- Pins the cast-iron column of a wafer grinder to its cast-iron bed, so that the column, once squared to the slide, can be taken off and put back in the same place.
- Datum: the joint face between bed and column foot. The foot is 42 mm thick here and its hole goes right through. The bed's hole is blind, 23 mm deep. Both are reamed to 11.98 mm in one pass.
- Two pins stand 372 mm apart across the machine.
- Access is from above only, also for removal.
- Side load: the wheel's rim pushes with up to 90 N, 483 mm in front of the pins' line. Eight screws clamp the joint.
- Dry place under covers, 20 to 25 °C.
- 120 a year.

The bed's hole is blind, so the pin can't be driven out from below. That decides the type: a standard hardened pin with a puller's thread, ISO 8735, 12 x 60, turned and ground from bearing steel. At 120 a year it is bought.

At 12 mm in holes of 11.98 it sits with 0.02 of interference, to which the pin's m6 tolerance adds 0.007 to 0.018, so it has no play. But the M6 thread can't draw it from so tight a fit. Even the least interference, 0.027, presses steel and iron together with about 150 MPa, and at a friction of 0.1 the pin holds with 150 × π × 12 × 60 × 0.1 = 34 kN. An M6 screw of class 12.9 breaks at about 24 kN. So the designers of the bed and the column are asked to have both holes reamed with a 12 H7 reamer to between 12.008 and 12.018, still in one pass, and not to 11.98. The pin is then at most 0.010 tight, which takes about 13 kN to draw, some half of what breaks the screw. It is at most 0.011 loose, so at each pin the column comes back to within 0.011 of its place. Drawing one with the M6 thread is still to be tested. Of its 60 mm, 20 stand in the bed and 40 in the foot. That leaves 3 free under the pin and puts its top 2 below the foot's face. Chamfers of 1.2 at both ends lead it in.

The M6 thread's hole goes 16 deep from the top and ends 24 above the joint, so the full section carries the shear. The load is small: 90 × 483 / 372 = 117 N a pin from the twist and 45 N directly, together about 125 N. Over 113 mm² that is 1.1 MPa.

The model, in FreeCAD:

```python
"""Column dowel. z = 0 is its lower end, 20 below the joint face; the puller's thread is at the top."""

import FreeCAD as App
import Part
from FreeCAD import Vector

DOWEL_D = 12  # m6, for holes reamed to between 12.008 and 12.018
DOWEL_L = 60
DOWEL_THREAD = (6, 16)


def rod(d, z0, z1):
    return Part.makeCylinder(d / 2, z1 - z0, Vector(0, 0, z0))


def make_dowel(d, length):
    dowel = rod(d, 0, length)
    rims = [e for e in dowel.Edges if isinstance(e.Curve, Part.Circle)]
    return dowel.makeChamfer(0.1 * d, rims)


thread_d, depth = DOWEL_THREAD
dowel = make_dowel(DOWEL_D, DOWEL_L)
dowel = dowel.cut(rod(thread_d, DOWEL_L - depth, DOWEL_L))

result = dowel
Part.show(result)
```
